Servo motor shaft, 3000 rpm, 12 Nm peak, 400 N across the middle of the output end for 20,000 hours. x = 0 is the root of that end; minus is rearward.

- Output end: 14 k6, 30 long, key 5 x 5 x 25, M5 centre thread
- Seal sleeve: bore 14.97, from 0 to -9, pressed on
- Bearings: bore 15, 11 wide, rear faces at -21 and -207.5, each held by a 1 mm circlip on its outer side
- Rotor core: bore 20, from -47 to -147, a 3 mm balance plate at each end, all shrunk on from the rear
- Brake hub: bore 15, shimmed between a shoulder at -168 and the rear bearing, key 5 x 5 x 14 centred at -180
- Encoder: bore 10, from -214.8 to -228, M4 centre screw

The rotor runs 0.6 mm from the stator, so the seats must be true to each other. Make 6,000 a year.

C45 bar is strong enough and grinds well. I turn the shaft, mill the keyways and grind all seats in one holding, so they share an axis.

A 22 mm collar between -21 and -44 stops the front bearing on one side and the front balance plate on the other. Behind it the diameters fall from 20 to 15 to 10 mm, so each piece passes over the seats behind its own.

The core seat is 20.03 mm for the shrink fit, and the bearing journals are 15.005 mm. Grinding reliefs, 0.3 mm deep, run beside the shoulders.

Bending is worst in the 14.4 mm relief under the front bearing: 400 N x 30.5 mm gives 12 Nm and 41 MPa. Peak torque puts 46 MPa of shear on the 11 mm round beside the output keyway. Both leave room for the notches.

Both keyways are 3 mm deep and lie on one side, so they are cut in one setting. Tapped centres in both ends take the screws.

The model, in CadQuery:

```python
"""Shaft, built along z, which is the brief's x: z = 0 is the root of the output end, and minus is rearward."""

import math
import cadquery as cq

LEAD = 0.5                      # lead-in chamfers
M4 = 4
M4_CORE = 3.3
SEAT_LEAD = 1.5                 # length of the lead-in at the rear end of the core seat
BEARING_BORE = 15
BEARING_W = 11
X_FRONT_BEARING = -21           # rear face of each
X_REAR_BEARING = -207.5
CLIP_D, CLIP_T, CLIP_GROOVE_W = 14.3, 1, 1.1    # circlips DIN 471
X_STACK = -47                   # its front face
CORE_BORE = 20
CORE_PRESS = 0.03
BALANCE_T = 3
END_D, END_L = 14, 30
KEY_W = 5
KEY_L = 25
KEYWAY_DEEP = 3
CENTRE_THREAD = 5
CENTRE_CORE = 4.2
CENTRE_DEEP = 12.5
CENTRE_DRILL = 17
CENTRE_CONE = 7
BEARING_FIT = 0.005             # the middle of k5
COLLAR_D, COLLAR_EDGE = 22, 1   # its bevel clears the bearing's seal
X_COLLAR = X_STACK + BALANCE_T
X_HUB, X_TAIL, X_TAIL_END = -168, -212, -228
TAIL_D = 9.98                   # f6 in the encoder
TAIL_THREAD, TAIL_DRILL, TAIL_CONE = 10, 13, 5.5
BRAKE_KEY_L, X_BRAKE_KEY = 14, -180
RELIEF_W, RELIEF_DEEP = 2, 0.3  # for the grinding wheel


def slope(length, angle):
    return length * math.tan(math.radians(angle))


def turned(*points):
    """Half a section through z, from (radius, z) points, revolved about z."""
    return cq.Workplane("XZ").polyline(points).close().revolve(360, (0, 0), (0, 1))


def ring(bore, d, z0, z1):
    return turned((bore / 2, z0), (d / 2, z0), (d / 2, z1), (bore / 2, z1))


def blind_hole(d, deep, core, drilled):
    """A tapped hole down from z = 0, with the drill's hole and point below the thread."""
    return turned((0, 0), (d / 2, 0), (d / 2, -deep), (core / 2, -deep), (core / 2, -drilled), (0, -drilled - slope(core / 2, 20)))


Z_BEARING_SEAT = X_FRONT_BEARING + BEARING_W
JOURNAL, CORE_SEAT = BEARING_BORE + BEARING_FIT, CORE_BORE + CORE_PRESS
RELIEFS = [(END_D - 2 * RELIEF_DEEP, 0, RELIEF_W), (BEARING_BORE - 2 * RELIEF_DEEP, X_FRONT_BEARING, X_FRONT_BEARING + RELIEF_W),
           (CORE_BORE - 2 * RELIEF_DEEP, X_COLLAR - RELIEF_W / 2 - 0.1, X_COLLAR),
           (BEARING_BORE - 2 * RELIEF_DEEP, X_HUB - RELIEF_W, X_HUB), (10 - 2 * RELIEF_DEEP, X_TAIL - RELIEF_W, X_TAIL)]
CLIP_GROOVES = [(CLIP_D, Z_BEARING_SEAT - CLIP_GROOVE_W + CLIP_T, Z_BEARING_SEAT + CLIP_T),
                (CLIP_D, X_REAR_BEARING - CLIP_T, X_REAR_BEARING - CLIP_T + CLIP_GROOVE_W)]
KEYWAYS = [(END_L / 2 + 1, KEY_L, END_D / 2 - KEYWAY_DEEP), (X_BRAKE_KEY, BRAKE_KEY_L, BEARING_BORE / 2 - KEYWAY_DEEP)]  # middle, length, floor

end, front, collar, core, rear, tail = (d / 2 for d in (END_D, JOURNAL, COLLAR_D, CORE_SEAT, JOURNAL, TAIL_D))
shaft = turned((0, END_L), (end - 1, END_L), (end, END_L - 1), (end, 0), (front, -LEAD), (front, X_FRONT_BEARING),
               (collar - COLLAR_EDGE, X_FRONT_BEARING), (collar, X_FRONT_BEARING - COLLAR_EDGE),
               (collar, X_COLLAR), (core, X_COLLAR), (core, X_HUB + SEAT_LEAD), (core - LEAD, X_HUB), (rear, X_HUB), (rear, X_TAIL + LEAD), (rear - LEAD, X_TAIL),
               (tail, X_TAIL), (tail, X_TAIL_END + LEAD), (tail - LEAD, X_TAIL_END), (0, X_TAIL_END))
for d, z0, z1 in RELIEFS + CLIP_GROOVES:
    shaft = shaft.cut(ring(d, 2 * COLLAR_D, z0, z1))

# A tapped centre in each end
shaft = shaft.cut(blind_hole(CENTRE_THREAD, CENTRE_DEEP, CENTRE_CORE, CENTRE_DRILL).translate((0, 0, END_L)))
shaft = shaft.cut(blind_hole(M4, TAIL_THREAD, M4_CORE, TAIL_DRILL).rotate((0, 0, 0), (1, 0, 0), 180).translate((0, 0, X_TAIL_END)))
for cone, z, way in ((CENTRE_CONE, END_L, -1), (TAIL_CONE, X_TAIL_END, 1)):
    shaft = shaft.cut(turned((0, z), (cone / 2, z), (0, z + way * slope(cone / 2, 60))))

for middle, length, floor in KEYWAYS:
    keyway = cq.Workplane("YZ").workplane(offset=floor).center(0, middle).slot2D(length, KEY_W, 90).extrude(KEY_W)
    shaft = shaft.cut(keyway)

result = shaft
```
